The printed ratings and warnings of a battery pack need a carrier on top of its PVC shrink sleeve, with at least 50 x 30 mm for print. The sleeve's top is flat for a width of 18.85 mm and then curves down on both sides with a radius of 9.5 mm. It is straight over a length of 65.9 mm; beyond that it draws in and wrinkles. The print must stay readable for three years at up to 45 °C and survive handling when the pack is changed. 50,000 packs a year are built.

The flat top is too narrow for 30 mm of print, so the label has to wrap over the shoulders. It goes 50° round each one: 18.85 + 2 × 9.5 × 0.873 = 35.4 mm of width. The text on the shoulders can still be read from above.

The length is 60 mm, which keeps the label on the straight part of the sleeve. On the drawn-in ends its edges would lift.

I use white self-adhesive polyester film, 0.1 mm thick, thin enough to be rubbed down round the curve. A steel-rule die cuts it, with 2 mm corner radii so that no sharp corner starts to peel.

CAD program (CadQuery, mm):

```python
"""Rating label."""

from math import radians, sin
import cadquery as cq

BOARD_T = 1.2
FILM_T = 0.25
CELL_D = 18.6
PAD_T = 0.8
PAD_SINK = 0.1
PACK_W, CELL_Y, CELL_H = 2 * CELL_D + FILM_T, (CELL_D + FILM_T) / 2, PAD_T - PAD_SINK + CELL_D / 2
SLEEVE_T = 0.2
SLEEVE_H = BOARD_T + CELL_H + CELL_D / 2
LABEL_T, LABEL_R = 0.1, 2
RATING_L = 60
RATING_WRAP = 50


def pack_body(wall):
    """The body round board and cells, grown by wall; z = 0 is the board's underside."""
    return (
        cq.Workplane("YZ")
        .center(0, SLEEVE_H / 2)
        .rect(PACK_W + 2 * wall, SLEEVE_H + 2 * wall)
        .extrude(RATING_L, both=True)
        .edges("|X and >Z")
        .fillet(CELL_D / 2 + wall)
        .edges("|X and <Z")
        .fillet(SLEEVE_T + wall)
    )


shoulder = CELL_D / 2 + SLEEVE_T
outline = (
    cq.Workplane("XY")
    .workplane(offset=SLEEVE_H / 2)
    .rect(RATING_L, 2 * (CELL_Y + shoulder * sin(radians(RATING_WRAP))))
    .extrude(SLEEVE_H)
    .edges("|Z")
    .fillet(LABEL_R)
)
label = pack_body(SLEEVE_T + LABEL_T).cut(pack_body(SLEEVE_T)).intersect(outline)

result = label
```
